A spacer is needed between a robot's tool flange and the top plate of an X-ray head. It must centre the head on the flange and fix its angle.

- Flange (ISO 9409-1-50-4-M6), 63 across: recess 31.5 H7, 6 deep; four M6 threads, 9 deep, on a 50 circle at 45°, 135° and so on; a 6 mm pin on the same circle at 90°, which passes down through this part into the head's plate.
- Head plate, 8 thick: recess 31.5, 3.5 deep, with 6.6 mm holes and a pin hole in line with the flange's.
- Gap between flange and plate: 12 to 20, as more would lengthen the wrist's lever.
- A lead with a 6 mm round plug passes along the axis.
- Torque: 35 N m at most.
- 40 a year.

Everything but the screw and pin holes is round about one axis, so this is a turned part in 6061. What matters is that its two pilots run true to each other, as together they centre the head.

Both pilots are 31.46 mm, 0.04 mm under their recesses. The upper is 5 mm long in a 6 mm recess and the lower 3 mm in 3.5, so the flat faces meet first.

The body is 63 mm across like the flange, and 15 mm thick. With the 8 mm plate, an M6 × 30 screw from below then has 7 mm of thread in the flange's 9. Four 6.6 mm holes take these screws; 35 N m is 350 N at each. One reamed 6 mm hole lets the pin clock flange, spacer and head together. The 12 mm bore passes the lead's plug.

CAD program (OpenSCAD, mm):

```openscad
// Head adapter.

$fn = 96;

PLAY = 0.04;
LEAD = 0.5;
TOOL_D = 63;
TOOL_PCD = 50;
TOOL_RECESS = 31.5;
TOOL_WAY = 12;
ADAPTER_T = 15;
HEAD_PILOT = 3;
CLEAR_6 = 6.6;
DOWEL_D = 6;
eps = 0.01;

TOOL_BOLTS = [45, 135, 225, 315];
TOOL_DOWEL = [90];

// Holes through the flange, at the given angles on the pitch circle.
module drill(d, angles) {
    for (angle = angles)
        rotate([0, 0, angle])
            translate([TOOL_PCD / 2, 0, -ADAPTER_T - eps])
                cylinder(d = d, h = ADAPTER_T + 2 * eps);
}

// It hands the flange's ISO 9409-1 pilot on to the head's plate, and one diamond pin clocks all three.
module adapter_section() {
    r = TOOL_D / 2;
    pilot = (TOOL_RECESS - PLAY) / 2;
    way = TOOL_WAY / 2;
    foot = -ADAPTER_T - HEAD_PILOT;
    polygon([
        [way, foot],
        [pilot - LEAD, foot],
        [pilot, foot + LEAD],
        [pilot, -ADAPTER_T],
        [r - LEAD, -ADAPTER_T],
        [r, LEAD - ADAPTER_T],
        [r, -LEAD],
        [r - LEAD, 0],
        [pilot, 0],
        [pilot, 4],
        [pilot - 1, 5],
        [way, 5]
    ]);
}

module head_adapter() {
    difference() {
        rotate_extrude() adapter_section();
        drill(CLEAR_6, TOOL_BOLTS);
        drill(DOWEL_D, TOOL_DOWEL);
    }
}

head_adapter();
```
